A flat air cylinder behind a worm reducer pushes a drawbar to open a collet. Hold it there. Sizes are from the spindle's axis and the reducer's middle plane; "behind" is away from the workpiece.

The reducer's case is 200 wide and 124 deep, and its top lies 80 above the axis. It has M8 threads in the top, 78 left and right, 44 behind, and in the left side, 136 below the axis, 40 before and behind.

The cylinder's face belongs 158 behind. It has a 25 mm rod and four M6 screws on a 122 circle, at 45°. Springs and drawbar, 50 across, fill the axis back to 150.

An M18 x 1 switch must look down on the drawbar's cap, 132 behind. On top, another guard starts 24 behind. The motor, 165 across, sits on the right, 76 below the axis.

The cylinder pushes itself backward with 4.9 kN at each release. One per machine, 12 a year.

The push of 4.9 kN pulls straight back on the case, so the bracket should carry it along its sheets into the screws. I bend it from one piece of 6 mm S235 plate: a back with flanges on the top and the left side, where the case has threads. Four M8 screws then share the load, on average 1.2 kN each, along the joint.

The back's rear face lies at 158 and its front at 152, which leaves 2 mm to the drawbar's end. A 36 mm hole passes the rod, and four M6 threads hold the cylinder.

The left flange runs forward past both side screws. The top one stops 25 behind the middle, 1 mm short of the other guard. On the right a 24 mm flange stiffens the free edge and ends well short of the motor.

At 6 mm the plate also takes the switch's M18 x 1 thread, six turns, so its height can be set and locked with one nut.

The part in FreeCAD (millimetres):

```python
"""Right cylinder bracket.

x points right, to the motor, y toward the workpiece from the reducer's middle plane, and z up.
The spindle's axis lies at z = 536; n stands for a height in z."""

import math
import FreeCAD as App
import Part
from FreeCAD import Vector

CLEAR = {4: 4.5, 5: 5.5, 6: 6.6, 8: 9, 10: 11, 12: 13.5, 16: 17.5}
SWITCH_NUT = (18, 24, 4)
CASE_TOP = 616
CASE_X = 100
CASE_Y = 62
SPINDLE_N = 536
CASE_TOPS = [(x, y) for x in (-78, 78) for y in (-44, 44)]
CASE_SIDES = [(y, 400) for y in (-40, 40)]
BRACKET_T, BRACKET_R, BRACKET_Y, BRACKET_N = 6, 6, -158, 368
PANCAKE_PCD = 122
COLLET_SWITCH = (-132, SPINDLE_N + 25.5, 114)  # y and n of its face, and from there to its lead
GUARD_SEAM = -24
UP = Vector(0, 0, 1)
X = Vector(1, 0, 0)
Y = Vector(0, 1, 0)


def polar(r, degrees):
    return r * math.cos(math.radians(degrees)), r * math.sin(math.radians(degrees))


def circle_of(pcd, count, start=0):
    return [polar(pcd / 2, start + 360 * k / count) for k in range(count)]


def bore(d, depth, places, z):
    """Cylinders for holes from each place along -z."""
    return [Part.makeCylinder(d / 2, depth, Vector(*p), -z) for p in places]


def flange(a, b, t, r, length):
    """Bends a flange toward +y from the edge a to b of the plate's front (x, n), with its flat length."""
    a, b = Vector(a[0], BRACKET_Y, a[1]), Vector(b[0], BRACKET_Y, b[1])
    along, rise = (a - b).normalize(), Y * t
    hinge = b + Y * (t + r)
    edge = Part.Face(Part.makePolygon([a, b, b + rise, a + rise, a]))
    bend = edge.revolve(hinge, along, 90)
    flat = edge.rotated(hinge, along, 90).extrude(Y * length)
    return [bend, flat]


t, r = BRACKET_T, BRACKET_R
half, top, root = CASE_X - r, CASE_TOP - r, BRACKET_Y + t + r

# for the head with its motor on the right
plate = Part.makeBox(2 * half, t, top - BRACKET_N, Vector(-half, BRACKET_Y, BRACKET_N))
flanges = flange((3 - half, top), (half - 3, top), t, r, GUARD_SEAM - 1 - root)
flanges += flange((-half, BRACKET_N), (-half, top - 3), t, r, CASE_Y - 4 - root)
flanges += flange((half, top - 3), (half, BRACKET_N), t, r, 24)
bracket = plate.multiFuse(flanges).removeSplitter()

holes = bore(CLEAR[8], t, [(x, y, CASE_TOP + t) for x, y in CASE_TOPS if y < 0], UP)
holes += bore(CLEAR[8], t, [(-CASE_X - t, y, n) for y, n in CASE_SIDES], -X)
holes += bore(36, t, [(0, BRACKET_Y, SPINDLE_N)], -Y)
holes += bore(SWITCH_NUT[0], t, [(0, COLLET_SWITCH[0], CASE_TOP + t)], UP)
holes += bore(6, t, [(x, BRACKET_Y, SPINDLE_N + n) for x, n in circle_of(PANCAKE_PCD, 4, 45)], -Y)

result = bracket.cut(holes).removeSplitter()
Part.show(result)
```
